- Joins a robot's gripper to its wrist.
- Datum: the wrist's centre; x along the tool, z toward the camera.
- Wrist face at x = 9: four M3 screws on a 21.2 mm square, and two 3 mm dowels at z = ±13, standing 4 mm out.
- Gripper plates, both starting at x = 38: the top one from z = 12 to 16, the floor from z = -8 to -0.75.
- M3 screws enter from both plates at x = 53, y = ±10. A camera bracket's M3 screws enter from above at x = 44, y = ±10.
- Two 3 mm dowels reach into both plates at x = 41.5 and 54.5, y = 0.
- Gears turn beyond x = 70.
- Loads: about 390 N at peak between plates and neck, and up to 7 N m from the wrist.
- 100 a year, indoors.

The job is to turn a square wrist face into a tongue between two plates, with both sets of dowels true to each other. One block of 6061, milled from both sides and cross-drilled in a jig, does it without a joint.

The block is 32 mm wide. At the wrist it is 36 high, to cover the dowels at ±13. It tapers to a tongue 12.75 mm thick, exactly the gap between the plates, so the screws clamp metal to metal. Through the bracket's two screw holes 26 mm of width is left, and 7 N m gives 7000 / (26 × 12.75² / 6) = 10 MPa.

The tongue is tapped right through, so one thread at x = 53 serves the screws from above and below. The dowels, not the screws, take the pull: 390 N on two 3 mm pins is 28 MPa.

The tongue's lower root has a 5.4 mm radius that ends at x = 37.9, just before the floor plate. A 12 mm bore crosses the root. It leaves 1.6 mm of wall to that radius and 6 mm above, so the neck is weakest here, not at the screw holes. Even if the upper wall carries it all, 7 N m gives 7000 / (32 × 6² / 6) = 36 MPa, and 6061-T6 yields at about 275.

CAD program (build123d, mm):

```python
"""Gripper neck."""

from build123d import *

THREAD_PITCH = {2.5: 0.45, 3: 0.5, 4: 0.7, 5: 0.8, 6: 1, 8: 1.25, 12: 1}  # M12 is fine, the others coarse
TAP_DRILL = {2.5: 2.05, 3: 2.5, 4: 3.3, 5: 4.2, 6: 5, 8: 6.8, 12: 11}
PRESS, SLIP = 0.02, 0.02  # reamed under a pin or bearing, or over it
BUSH_FLANGE = 0.75
PLATFORM_TOP, TOOL_BOLTS, TOOL_DOWELS = 9, 21.2, 26  # four M3 on a 30 circle, and two 3 mm dowels
GRIP_PLATE_Z = 12
GRIP_PLATE_T = 4
GRIP_FLOOR_Z = -8
UP = (0, 0, 1)
DOWN = (0, 0, -1)
AHEAD = (1, 0, 0)
HANGING = (Align.CENTER, Align.CENTER, Align.MAX)
FLIP = Rot(180, 0, 0)
CUT = Mode.SUBTRACT


def frame(origin, z, x=None):
    return Location(Plane(origin=origin, x_dir=x, z_dir=z))


def spots(points, way=UP):
    return [frame(point, way) for point in points]


def grid(dx, dy, z=0, centre=(0, 0), way=UP):
    return spots([(centre[0] + x, centre[1] + y, z) for x in sorted({-dx / 2, dx / 2}) for y in sorted({-dy / 2, dy / 2})], way)


def seen(place, holes):
    return [place * hole for hole in holes]


def sunk(holes, depth):
    return [hole * Pos(0, 0, -depth) for hole in holes]


def outline(*corners, on=Plane.XY):
    """A closed outline. A third number rounds that corner; a negative one chamfers it."""
    with BuildSketch(on) as sketch:
        Polygon(*[corner[:2] for corner in corners], align=None)
        for x, y, size in (corner for corner in corners if len(corner) > 2):
            vertex = sketch.vertices().sort_by_distance((x, y, 0))[0]
            fillet(vertex, size) if size > 0 else chamfer(vertex, -size)
    return sketch.sketch


def drill(holes, d, depth):
    with Locations(*holes):
        Cylinder(d / 2, depth, align=HANGING, mode=CUT)


def tap(holes, m, depth, pilot=None):
    drill(holes, m, depth)
    drill(holes, TAP_DRILL[m], pilot or depth + 2 * THREAD_PITCH[m])


TOOL_HOLES, TOOL_PINS = grid(TOOL_BOLTS, TOOL_BOLTS, -5, way=DOWN), grid(TOOL_DOWELS, 0, PLATFORM_TOP)
NECK_END, NECK_HALF, NECK_TONGUE = 58, 16, 36
GRIP_FLOOR_TOP = -BUSH_FLANGE
GRIP_TOP, NECK_T, PLATE_SCREW_X = GRIP_PLATE_Z + GRIP_PLATE_T, GRIP_PLATE_Z - GRIP_FLOOR_TOP, 53
TOP_HOLES = grid(0, 20, GRIP_TOP, (PLATE_SCREW_X, 0))
BRACKET_HOLES = grid(0, 20, GRIP_TOP, (44, 0))
NECK_DOWELS = grid(13, 0, GRIP_PLATE_Z, (48, 0))

with BuildPart() as neck:
    with BuildSketch(Plane.XZ):
        add(outline((PLATFORM_TOP, -18), (20, -18), (NECK_TONGUE - 3.5, GRIP_FLOOR_Z), (NECK_TONGUE - 3.5, GRIP_FLOOR_TOP, 5.4), (NECK_END, GRIP_FLOOR_TOP), (NECK_END, GRIP_PLATE_Z), (NECK_TONGUE - 4, GRIP_PLATE_Z, 10), (20, 18), (PLATFORM_TOP, 18)))
        with Locations((27, 1)):
            Circle(6, mode=CUT)
    extrude(amount=NECK_HALF, both=True)
    tap(seen(frame((0, 0, 0), AHEAD, UP), sunk(TOOL_HOLES, PLATFORM_TOP + 5)), 3, 7)
    dowels = seen(frame((0, 0, 0), AHEAD, UP), [pin * FLIP for pin in TOOL_PINS])
    drill(dowels, 3 + SLIP, 5)
    drill(dowels, 2.8, 5.5)
    tap(sunk(TOP_HOLES + BRACKET_HOLES, GRIP_PLATE_T), 3, NECK_T, NECK_T)
    drill(NECK_DOWELS, 3 - PRESS, NECK_T)

result = neck.part
```
